We need 12,000 a year of the middle case of a servo motor, which holds the wound stator, carries off about 40 W and joins two end shields 50 mm apart. Measured from its front face, a 52 h6 spigot enters 5 mm at the front and a 54.5 h6 spigot 5 mm at the rear, both with O-rings; the stator, 54 ±0.02 mm across, lies from 13.5 to 34.5 mm, enters from the rear and has a back groove 2.1 mm wide and 0.9 deep at 180 degrees from x, while four M3 screws pass at x ±26.5, y ±17, and a 3 mm slotted spring pin (ISO 8752, 3.3 to 3.5 mm across when free) from each shield enters 6 mm at radius 30.5, 60 degrees from x. The heads of the machine's mounting screws, 8.5 mm across, sit at x and y ±24.75 beside its first 5 mm, the outside must stay within a 60 mm square, and the stator reacts 2 N m.

Nearly everything here runs along the axis, so the outline can be constant: an extruded 6063-T6 tube, sawn and faced to 50 mm, with the screw and pin ports in the profile. It needs no draft and conducts heat well.

The corners are relieved to 19 and 20 mm from the middle planes, which leaves at least 0.5 mm beside the mounting heads. The bores grow rearward, 52, 53.94 and 54.5 mm, so the stator drops in from the rear onto a shoulder. At 160 °C the seat grows by about 0.17 mm and lets the stator in; cold, it grips by 0.06 mm nominally. At the tightest fit the mean hoop stress is 69,000 × 0.095 / 54 = 121 MPa.

A 2 mm cross hole, 33 mm from the front, takes a pin that runs in the stator's groove. The pin ports are radial slots, 3.7 × 3.2 mm: their width squeezes the spring pins, so they clock the shields without play, and their length clears the pins and leaves centring to the spigots.

CAD program (OpenSCAD, mm):

```openscad
// Housing.

$fn = 192;

BODY_WIDTH = 59;
CASE_SCREW_X = 26.5;
CASE_SCREW_Y = 17;
M3_CLEAR = 3.4;
LEAD_IN = 0.4;  // on press seats, and on bores that an O-ring passes
LEAD_IN_LENGTH = 1;
DOWEL_R = 30.5;
DOWEL_ANGLE = 60;
DOWEL_PORT = [3.7, 3.2];
FLANGE_THICK = 6.5;
HOUSING_LENGTH = 50;
// room for the heads of the mounting bolts
RELIEF_X = 19;
RELIEF_Y = 20;
RELIEF_RADIUS = 4.5;
RELIEF_EDGE = 2;
FRONT_REGISTER = 52;
REAR_REGISTER = 54.5;
STATOR_SHRINK = 0.06;  // shrunk on at 160 C with retaining compound: 0.08 of play at least when hot, 0.025 to 0.095 tight when cold
// lets the sharp edge of the stack reach its shoulder
SEAT_RELIEF_DEEP = 0.3;
SEAT_RELIEF_WIDE = 1.5;
STATOR_PIN_D = 2;
STATOR_PIN_LENGTH = 3;
STATOR_PIN_ANGLE = 180;
STATOR_D = 54;
SHEET = 0.5;
SHEETS = 42;
STACK = SHEETS * SHEET;
STACK_AT = 20;
STACK_END = STACK_AT + STACK;
STATOR_PIN_AT = STACK_END - 1.5;
STATOR_SEAT = STATOR_D - STATOR_SHRINK;
CASE_SCREWS = [for (s = [[1, 1], [-1, 1], [-1, -1], [1, -1]]) [s.x * CASE_SCREW_X, s.y * CASE_SCREW_Y]];
eps = 0.01;

module housing_outline() {
    offset(r = RELIEF_EDGE) offset(delta = -RELIEF_EDGE)
        difference() {
            square(BODY_WIDTH, center = true);
            for (sx = [-1, 1], sy = [-1, 1])
                translate([sx * (RELIEF_X + BODY_WIDTH / 2), sy * (RELIEF_Y + BODY_WIDTH / 2)])
                    offset(r = RELIEF_RADIUS)
                        square(BODY_WIDTH - 2 * RELIEF_RADIUS, center = true);
        }
}

module dowel_port() {
    rotate(DOWEL_ANGLE) translate([DOWEL_R, 0])
        hull()
            for (s = [-1, 1])
                translate([s * (DOWEL_PORT[0] - DOWEL_PORT[1]) / 2, 0])
                    circle(d = DOWEL_PORT[1]);
}

HOUSING_SHOULDER = STACK_AT - FLANGE_THICK;
HOUSING_SEAT_END = STACK_END - FLANGE_THICK + 0.5;
// (diameter, z)
HOUSING_BORE = [
    [REAR_REGISTER + 2 * LEAD_IN, HOUSING_LENGTH],
    [REAR_REGISTER, HOUSING_LENGTH - LEAD_IN_LENGTH],
    [REAR_REGISTER, HOUSING_SEAT_END + LEAD_IN_LENGTH],
    [STATOR_SEAT, HOUSING_SEAT_END],
    [STATOR_SEAT, HOUSING_SHOULDER],
    [FRONT_REGISTER, HOUSING_SHOULDER],
    [FRONT_REGISTER, LEAD_IN_LENGTH],
    [FRONT_REGISTER + 2 * LEAD_IN, 0]
];

module housing_bore() {
    points = concat(
        [[0, HOUSING_LENGTH + eps], [REAR_REGISTER + 2 * LEAD_IN, HOUSING_LENGTH + eps]],
        HOUSING_BORE,
        [[FRONT_REGISTER + 2 * LEAD_IN, -eps], [0, -eps]]
    );
    rotate_extrude()
        polygon([for (p = points) [p[0] / 2, p[1]]]);
}

difference() {
    linear_extrude(HOUSING_LENGTH) housing_outline();
    housing_bore();
    translate([0, 0, HOUSING_SHOULDER])
        cylinder(r = STATOR_SEAT / 2 + SEAT_RELIEF_DEEP, h = SEAT_RELIEF_WIDE);
    for (p = CASE_SCREWS)
        translate([p.x, p.y, -eps])
            cylinder(d = M3_CLEAR, h = HOUSING_LENGTH + 2 * eps);
    translate([0, 0, -eps])
        linear_extrude(HOUSING_LENGTH + 2 * eps) dowel_port();
    rotate([0, 0, STATOR_PIN_ANGLE])
        translate([BODY_WIDTH / 2 - 2 * STATOR_PIN_LENGTH, 0, STATOR_PIN_AT - FLANGE_THICK])
            rotate([0, 90, 0])
                cylinder(d = STATOR_PIN_D, h = 2 * STATOR_PIN_LENGTH + eps);
}
```
